The left side of a router's gantry holds the ends of two guide shafts and the motor that drives the carriage between them. Datum: inner face x = 0 (right positive), middle of the foot y = 0 (back positive), foot z = 0.

- Cross member below: M5 screws at y = 0 and ±28.5, 3 mm dowels at y = ±14, all at x = −6.
- Shafts of 12 mm at y = 13, z = 103 and 171, ending at x = −3.
- NEMA 17 motor outside, axis y = 13, z = 137: 22 mm pilot, M3 threads on a 31 mm square, 4.5 mm deep.
- A 20 mm coupling starts 4 mm from the motor's face and runs inward. Its clamp screw, 8 mm from that face and 6 mm above the axis, is tightened from behind.
- The carriage stops flat against the inner face above z = 84.
- Back beam against y = 35 and over the top at z = 189: M5 at y = 28.5; M4 at z = 93 and 164. A 4.5 mm hole through the beam at x = −4, z = 143 lets a key pass to the coupling.
- Cable bracket inside: M4 at y = −6.5 and 7.5, z = 14.5.
- 1,500 a year.

Nearly everything fastens to an edge or a face of one flat plate, so I saw it from a 12 x 70 mm extrusion in 6061. Twelve millimetres leaves 3.5 mm beside each M5 thread in the foot.

The motor bore is 22.1 mm, which centres the pilot and also passes the 20 mm coupling. The carriage needs a flat stop, so the motor screws' heads sink into 3.5 mm counterbores. That leaves 8.5 mm under them, and an M3x12 enters the motor by 3.5 mm.

A 4 mm hole from the rear edge breaks into the bore at z = 143, for the key to the coupling. The shaft seats are 3 mm deep with 5.5 mm holes behind them for end screws.

The extrusion carries two 4.2 mm ports along its length; the front foot thread is cut into one of them. Above z = 103 the front edge leans back by 27 mm, where nothing is fastened.

The model, in FreeCAD:

```python
"""Left upright."""

import math
import FreeCAD as App
import Part
from FreeCAD import Vector

RIGHT = Vector(1, 0, 0)
LEFT = Vector(-1, 0, 0)
BACK = Vector(0, 1, 0)
UP = Vector(0, 0, 1)
DOWN = Vector(0, 0, -1)
SIDES = (-1, 1)
PITCH = {2.5: 0.45, 3: 0.5, 4: 0.7, 5: 0.8, 6: 1.0}
CLEARANCE = {2.5: 2.9, 3: 3.4, 4: 4.5, 5: 5.5, 6: 6.6}
COUNTERBORE = {3: 6.5, 5: 9.5}
DRILL_POINT = 140
LEAD_IN = 0.4
DIE_RADIUS = 0.5  # least corner radius of the extrusions
LINE_W, LINE_DEPTH = 1.6, 0.5  # centre lines drawn into the extrusions
DOWEL_DRILL = 2.8
REAMER_ROOM = 0.5
DOWEL_SLIP = (3.02, 3.5)
MOTOR_HOLES = 31
MOTOR_BORE = 22.1  # takes the NEMA 17 pilot
MOTOR_GRIP = 8.5  # metal under the heads of the motor screws
MOTOR_PATTERN = [(a * MOTOR_HOLES / 2, b * MOTOR_HOLES / 2) for a in SIDES for b in SIDES]
COUPLING_SCREW_Y = 6
COUPLING_SCREW_Z = 4
COUPLING_GAP = {"Y": 12.5, "X": 4, "Z": 5}  # from the motor's face, for each of the router's three drives; X is the one on this part
KEY_HOLE_D, KEY_HOLE_L = 4, 15  # a key reaches the clamp screw of the coupling through this hole
X_BUSH = (12, 21, 30)
SHAFT_SEAT_PLAY = 0.04  # E7 seats for the g6 shafting, which is sold ground
SHAFT_SEAT = 3
SMALL_TAP_DEPTH = 8
GANTRY_Y = 123
UPRIGHT_T, UPRIGHT_W, UPRIGHT_H = 12, 70, 189
CROSS_Z = 41
CROSS_T = 10
UPRIGHT_Z = CROSS_Z + CROSS_T
SLANT_FROM, SLANT_BACK, UPRIGHT_CHAMFER, UPRIGHT_RELIEF = 103, 27, 8, 1
PORT_D, PORT_EDGE, PORT_PITCH = 4.2, 6.5, 8  # screw ports of the extrusion, at the core size of M5
X_AXIS_Y, X_AXIS_Z, X_SHAFT_SPAN = 136, 188, 68
FOOT_SCREW_Y = [k * (UPRIGHT_W / 2 - PORT_EDGE) for k in (-1, 0, 1)]
PORT_Y = [FOOT_SCREW_Y[0], FOOT_SCREW_Y[0] + PORT_PITCH]
FOOT_DOWEL_Y = [s * 14 for s in SIDES]
UPRIGHT_AXIS = (0, X_AXIS_Y - GANTRY_Y, X_AXIS_Z - UPRIGHT_Z)
UPRIGHT_SEATS = [(0, UPRIGHT_AXIS[1], UPRIGHT_AXIS[2] + s * X_SHAFT_SPAN / 2) for s in SIDES]
UPRIGHT_MOTOR_HOLES = [(0, UPRIGHT_AXIS[1] + a, UPRIGHT_AXIS[2] + b) for a, b in MOTOR_PATTERN]
UPRIGHT_KEY_HOLE = (COUPLING_GAP["X"] + COUPLING_SCREW_Z - UPRIGHT_T, UPRIGHT_W / 2, UPRIGHT_AXIS[2] + COUPLING_SCREW_Y)
FOOT_TAP_DEPTH = 14
BEAM_TAP_DEPTH = 10
BEAM_SCREW_Z = (-25, -96)
LINK_H = 15
CHAIN_END_Y = 104
CHAIN_END_Z = 88
CHAIN_FOOT_HOLES = (15, 24)
SHELF_SCREW_DROP = 15
SHELF_SCREW_Y = 7
SHELF_Y, SHELF_Z = CHAIN_END_Y + sum(CHAIN_FOOT_HOLES) / 2, CHAIN_END_Z - LINK_H / 2
UPRIGHT_SHELF_TAPS = [(0, SHELF_Y - GANTRY_Y + s * SHELF_SCREW_Y, SHELF_Z - SHELF_SCREW_DROP - UPRIGHT_Z) for s in SIDES]


def outline(points):
    """A flat face through 3D points."""
    return Part.Face(Part.makePolygon(points + points[:1]))


def sink(body, points, out, steps):
    """Cut stepped round holes; each step is (radius at its top, radius at its bottom, depth of its bottom)."""
    for p in points:
        top = 0
        for r1, r2, bottom in steps:
            start = Vector(*p) - out * top
            if r1 == r2:
                tool = Part.makeCylinder(r1, bottom - top, start, out * -1)
            else:
                tool = Part.makeCone(r1, r2, bottom - top, start, out * -1)
            body = body.cut(tool)
            top = bottom
    return body


def holes(body, points, out, d, depth):
    """Plain or flat-bottomed holes; out is the way that their mouths face."""
    return sink(body, points, out, [(d / 2, d / 2, depth)])


def seats(body, points, out, d, depth):
    """Bores with a lead-in at the mouth."""
    return sink(body, points, out, [(d / 2 + LEAD_IN, d / 2, LEAD_IN), (d / 2, d / 2, depth)])


def tap_drill(m, depth):
    """Diameter and full depth of the hole under a blind thread."""
    return round(m - PITCH[m], 2), round(depth + 3 * PITCH[m], 1)


def tapped(body, points, out, m, depth):
    d, drilled = tap_drill(m, depth)
    point = d / 2 / math.tan(math.radians(DRILL_POINT / 2))
    return sink(body, points, out, [(m / 2, m / 2, depth), (d / 2, d / 2, drilled), (d / 2, 0, drilled + point)])


def dowel_holes(body, points, out, fit):
    """Blind holes, drilled deeper than they are reamed."""
    (d, depth), core, drilled = fit, DOWEL_DRILL / 2, fit[1] + REAMER_ROOM
    point = core / math.tan(math.radians(DRILL_POINT / 2))
    return sink(body, points, out, [(d / 2, d / 2, depth), (core, core, drilled), (core, 0, drilled + point)])


def upright_section(side):
    """Outline and screw ports in (x, y); the inner face lies at x = 0."""
    mid, half = side * UPRIGHT_T / 2, UPRIGHT_W / 2
    low, high = mid - UPRIGHT_T / 2, mid + UPRIGHT_T / 2
    outer = [(low, -half), (mid - LINE_W / 2, -half), (mid, -half + LINE_DEPTH), (mid + LINE_W / 2, -half),
             (high, -half), (high, half), (low, half)]
    return outer, [(mid, y, 0) for y in PORT_Y]


def upright_outline():
    """In (y, z): the front edge leans back above SLANT_FROM."""
    half = UPRIGHT_W / 2
    return [(-half, 0), (half, 0), (half, UPRIGHT_H - UPRIGHT_RELIEF), (half - UPRIGHT_RELIEF, UPRIGHT_H), (SLANT_BACK + UPRIGHT_CHAMFER - half, UPRIGHT_H),
            (SLANT_BACK - half, UPRIGHT_H - UPRIGHT_CHAMFER), (-half, SLANT_FROM)]


def upright_taps(side):
    """Threads for the cross member, for the beam's lip and for the beam's web."""
    mid = side * UPRIGHT_T / 2
    return ([(mid, y, 0) for y in FOOT_SCREW_Y], [(mid, FOOT_SCREW_Y[-1], UPRIGHT_H)], [(mid, UPRIGHT_W / 2, UPRIGHT_H + z) for z in BEAM_SCREW_Z])


def upright_dowels(side):
    return [(side * UPRIGHT_T / 2, y, 0) for y in FOOT_DOWEL_Y]


def upright_blank(side):
    foot, top, rear = upright_taps(side)
    outer, ports = upright_section(side)
    mid = side * UPRIGHT_T / 2
    upright = outline([Vector(x, y, 0) for x, y in outer]).extrude(UP * UPRIGHT_H)
    corners = [e for e in upright.Edges
               if abs(abs(e.CenterOfMass.x - mid) - UPRIGHT_T / 2) < 1e-4
               and abs(abs(e.CenterOfMass.y) - UPRIGHT_W / 2) < 1e-4]
    upright = upright.makeFillet(DIE_RADIUS, corners)
    upright = holes(upright, ports, DOWN, PORT_D, UPRIGHT_H)
    profile = outline([Vector(-UPRIGHT_T, y, z) for y, z in upright_outline()])
    upright = upright.common(profile.extrude(RIGHT * (2 * UPRIGHT_T)))
    inner = RIGHT * -side
    upright = seats(upright, UPRIGHT_SEATS, inner, X_BUSH[0] + SHAFT_SEAT_PLAY, SHAFT_SEAT)
    upright = holes(upright, UPRIGHT_SEATS, inner, CLEARANCE[5], UPRIGHT_T)
    upright = tapped(upright, foot, DOWN, 5, FOOT_TAP_DEPTH)
    upright = dowel_holes(upright, upright_dowels(side), DOWN, DOWEL_SLIP)
    upright = tapped(upright, top, UP, 5, BEAM_TAP_DEPTH)
    upright = tapped(upright, rear, BACK, 4, BEAM_TAP_DEPTH)
    return upright.removeSplitter()


def make_left_upright():
    upright = upright_blank(-1)
    upright = holes(upright, [UPRIGHT_AXIS], RIGHT, MOTOR_BORE, UPRIGHT_T)
    upright = sink(upright, [(-UPRIGHT_T, *UPRIGHT_AXIS[1:])], LEFT, [(MOTOR_BORE / 2 + LEAD_IN, MOTOR_BORE / 2, LEAD_IN)])
    upright = holes(upright, UPRIGHT_MOTOR_HOLES, RIGHT, CLEARANCE[3], UPRIGHT_T)
    upright = holes(upright, UPRIGHT_MOTOR_HOLES, RIGHT, COUNTERBORE[3], UPRIGHT_T - MOTOR_GRIP)
    upright = tapped(upright, UPRIGHT_SHELF_TAPS, RIGHT, 4, SMALL_TAP_DEPTH)
    upright = holes(upright, [UPRIGHT_KEY_HOLE], BACK, KEY_HOLE_D, KEY_HOLE_L)
    return upright.removeSplitter()


result = make_left_upright()
Part.show(result)
```
